- Holds the inner end of a drone's arm between two hub plates, and lets a dealer draw the arm out.
- Datum: the arm tube's axis, and the inboard row of plate screws.
- Tube: 40 mm outside, up to 0.1 mm over size before anodising. Its end lies 14 mm inboard of the datum row.
- Plates: 4 mm thick, inner faces 26 mm above and below the axis.
- Plate holes for M6, in both plates: 26.5 mm either side of the axis, at 0 and 86 mm along it.
- An M5 bolt comes down through the top plate and the tube at 0 mm, to lock the tube.
- Load: 265 N upward, 1,188 mm outboard of the datum row.
- Outdoors, with dust and fertiliser.
- 960 a year.

About the outer screw row the load makes 265 × 1.102 = 292 N m. Over 86 mm that is 3.4 kN on the inboard seat, so the tube needs two firm seats and little between them.

I mill the clamp from 6061-T6 bar in three set-ups. It has two 18 mm rings, joined by 5 mm webs around an open window. The webs hand the moment to the plates as push and pull. The window's corners have a 6.2 mm radius, for a 12 mm cutter.

The bore is 40.2 mm, so stock tube slides in. A 1.5 mm slit runs 34 mm in from each end. The M6 holes are clear above the slit and threaded below it, so the bolts that hold the top plate also close the rings. The lower plate has its own threads in the foot. About 3 mm of metal stays between bore and bolt holes.

The part in CadQuery (millimetres):

```python
"""Root clamp. Two slit rings round the tube, which runs along x, with outboard toward +x and z up. The origin is on the tube's axis, midway between the two rows of plate screws, so the inboard row is at x = -43. The webs between them turn the arm's moment into push and pull in the plates."""

import math

import cadquery as cq

CLEAR = {3: 3.4, 4: 4.5, 5: 5.5, 6: 6.6}    # clearance holes
CORE = {3: 2.5, 4: 3.3, 5: 4.2, 6: 5.0}     # tap drills
PITCH = {3: 0.5, 4: 0.7, 5: 0.8, 6: 1.0}
TUBE_D = 40
TUBE_PLAY = 0.2     # closed seats take drawn tube to EN 754-7, which is up to 0.1 over size, and its anodising
TUBE_SEAT = TUBE_D + TUBE_PLAY
PLATE_GAP = 52
CLAMP_RS, CLAMP_W, CLAMP_T, CLAMP_WEB, CLAMP_BOLT_Y, CLAMP_SLIT_L = (142, 228), 66, 18, 5, 26.5, 34
CLAMP_TAP_TOP, CLAMP_TAP_FOOT, CLAMP_CORNER_R = 11.5, 9.5, 6.2
SLIT_W = 1.5


def drill(points, z, d, depth):
    """Round holes from height z, upward, or downward with a negative depth."""
    return cq.Workplane("XY", origin=(0, 0, z)).pushPoints(points).circle(d / 2).extrude(depth)


def blind_thread(points, z, size, depth):
    core_depth = depth + math.copysign(3 * PITCH[size], depth)
    return drill(points, z, size, depth).union(drill(points, z, CORE[size], core_depth))


CLAMP_X = (CLAMP_RS[1] - CLAMP_RS[0]) / 2
CLAMP_L = 2 * CLAMP_X + CLAMP_T
CLAMP_BOLTS = [(x, y) for x in (-CLAMP_X, CLAMP_X) for y in (-CLAMP_BOLT_Y, CLAMP_BOLT_Y)]
PINCH = [(-CLAMP_X, 0)]

window = (
    cq.Workplane("XY")
    .box(CLAMP_L - 2 * CLAMP_T, CLAMP_W - 2 * CLAMP_WEB, 2 * PLATE_GAP)
    .edges("|Z")
    .fillet(CLAMP_CORNER_R)
)
seat = cq.Workplane("YZ").circle(TUBE_SEAT / 2).extrude(CLAMP_L, both=True)
slits = (
    cq.Workplane("XY")
    .rarray(CLAMP_L - CLAMP_SLIT_L, 1, 2, 1)
    .box(CLAMP_SLIT_L, CLAMP_W, SLIT_W)
)

clamp = (
    cq.Workplane("XY")
    .box(CLAMP_L, CLAMP_W, PLATE_GAP)
    .cut(window)
    .cut(seat)
    .cut(slits)
    .cut(drill(CLAMP_BOLTS, 0, CLEAR[6], PLATE_GAP))
    .cut(blind_thread(CLAMP_BOLTS, 0, 6, -CLAMP_TAP_TOP))
    .cut(blind_thread(CLAMP_BOLTS, -PLATE_GAP / 2, 6, CLAMP_TAP_FOOT))
    .cut(drill(PINCH, 0, 5, -PLATE_GAP))
    .cut(drill(PINCH, 0, CLEAR[5], PLATE_GAP))
)

result = clamp
```
